Please design the tie that joins two feet of a wafer carrier, one at each end, and keeps them the right distance apart.

The feet are 3 mm plate, 5 mm wide, with inner faces 185.2 mm apart. Each has a countersunk 1.8 mm hole for an M1.6 screw, centred 2.5 mm above the bench; the screw reaches 3.1 mm past the inner face and has a 0.5 mm vent right through it. The tie must not touch the bench, or the carrier will rock. It carries no wafers, only knocks on the feet.

It goes through 550 °C bakes and ultrasonic washing, and must come off with hand tools if bent. Yearly quantity is 600.

A round rod needs almost no work: drawn 316L stock, faced to 185.2 mm and tapped at both ends. The length sets the distance between the feet, so the faced ends do the locating.

The diameter is 4 mm. With its centre 2.5 mm up, that leaves 0.5 mm above the bench, and 1.2 mm of wall round the M1.6 thread.

The thread is 4.5 mm deep in a 6 mm core hole, so the screw's 3.1 mm never reaches the bottom and clamps the foot properly. That is nearly two diameters of engagement. Both ends have a 0.25 mm chamfer. The holes are blind, so they rinse and dry through the screws' vents.

The part in build123d (millimetres):

```python
"""Foot rod, drawn upright: its axis is z and its middle is at the origin. In the carrier it lies level."""

from build123d import *

SLOTS, PITCH = 25, 6.35
END_TO_SLOT = 25.4  # from the carrier's end face to the middle of the first wafer slot
SLOT_SPAN = (SLOTS - 1) * PITCH
LENGTH = SLOT_SPAN + 2 * END_TO_SLOT
CORE_DEPTH = 6
THREAD_DEPTH = 4.5
TOE_SCREW_D = 1.6
TOE_CORE_D = 1.25
NOSE = 6
FRAME_T = 3
CAP_L = LENGTH - 2 * NOSE
COMB_L = CAP_L - 2 * FRAME_T
EDGE_BREAK = 0.25
ROD_D = 4
d = ROD_D
length = COMB_L
thread_d = TOE_SCREW_D
core_d = TOE_CORE_D

with BuildPart() as rod:
    Cylinder(d / 2, length)
    chamfer(rod.edges().filter_by(GeomType.CIRCLE), EDGE_BREAK)
    with Locations(*rod.faces().filter_by(Plane.XY)):
        Hole(thread_d / 2, THREAD_DEPTH)
        Hole(core_d / 2, CORE_DEPTH)

result = rod.part
```
